This cover encloses a piezo motor that grips a drive screw, and keeps the motor from turning with it. Measure from the screw's axis, with x along the motor and z = 0 at the cover's joint with its end plate; the motor lies towards -z.

- End plate spigot, 3 mm deep: 12.9 mm wide, rounded at 6.45 mm about the axis, and ending at x = 22.95 with corners of about 3 mm. It has M1.6 threads in both sides at x = 8.5, z = -1.4.
- Motor: z = -5 to -12. Its tail is 9.6 mm wide and carries a 2 mm rubber pad on each side near x = 18, 3.5 mm long in x and 7 mm in z, to be squeezed 10 to 25%. The pads slide in greased.
- Reaction: 40 N mm.
- A hand knob stops against the far end at z = -13.5; its 8 mm hub enters 1 mm.
- Screw heads aside, nothing may reach more than 8 mm to either side of the axis.
- Vacuum, low mass; 600 yearly.

Pads and spigot together fix the inside width. At 13 mm, each pad is pressed from 2 to 1.7 mm, which is 15%, and the spigot has 0.05 mm of play per side. Walls of 1 mm then make it 15 mm wide, inside the 16 mm allowed.

Loads are small: 40 N mm at 18 mm is 2.2 N on the pads. Their squeeze presses harder: 15% of a rubber modulus of about 8 MPa, over 3.5 x 7 mm, is 29 N on each wall. Together that is 31 N, centred 4 mm above the floor. Even a strip of wall no wider than the pad, standing alone, would see 6 x 31 x 4 / (3.5 x 1²) = 213 MPa, below the yield of about 275 MPa, and the wall beside it shares the load. Thin aluminium is enough, and I mill the cup from 6061-T6 in one piece. The inside corners have a 3 mm radius, which suits a cutter that must reach 12.5 mm down.

The inner edge of the mouth slopes at 30°, 0.5 mm wide and almost 0.9 mm deep, so that the pads are squeezed gradually and don't catch as the cup slides on.

The floor is 1 mm thick, with its outer face at z = -13.5 as the knob's stop. An 8.5 mm hole in it clears the screw and the knob's hub. Two 1.8 mm side holes take the M1.6 screws.

CAD program (build123d, mm):

```python
"""Motor housing."""

from math import radians, tan
from build123d import *

CLEAR = {1.6: 1.8, 2.5: 2.9, 3: 3.4, 4: 4.5, 6: 6.5}
BREAK = 0.3
CASE_W, CASE_X, CASE_H, CASE_R = 15, 24, 13.5, 4
WALL = 1
MOUTH = 0.5
MOUTH_ANGLE = 30
SIDE_SCREW_X = 8.5
SIDE_SCREW_DOWN = 1.4
HUB_ROOM = 8.5


def facing(point, way):
    return Plane(point, z_dir=way).location


def rim(part, end):
    """The outer edges of the lowest (0) or highest (-1) face."""
    return part.faces().sort_by(Axis.Z)[end].outer_wire().edges()


def case_outline(inset=0):
    with BuildSketch() as outline:
        Rectangle(CASE_X - inset, CASE_W - 2 * inset, align=(Align.MIN, Align.CENTER))
        fillet(outline.vertices().group_by(Axis.X)[-1], CASE_R - inset)
        Circle(CASE_W / 2 - inset)
    return outline.sketch


with BuildPart() as housing:
    extrude(case_outline(), -CASE_H)
    chamfer(rim(housing, 0), BREAK)
    extrude(case_outline(WALL), WALL - CASE_H, mode=Mode.SUBTRACT)
    top = housing.faces().sort_by(Axis.Z)[-1]
    chamfer(top.inner_wires()[0].edges(), MOUTH, MOUTH / tan(radians(MOUTH_ANGLE)), reference=top)  # leads the frame pads in
    Hole(HUB_ROOM / 2)
    with Locations(facing((SIDE_SCREW_X, 0, -SIDE_SCREW_DOWN), (0, 1, 0))):
        Hole(CLEAR[1.6] / 2)

result = housing.part
```
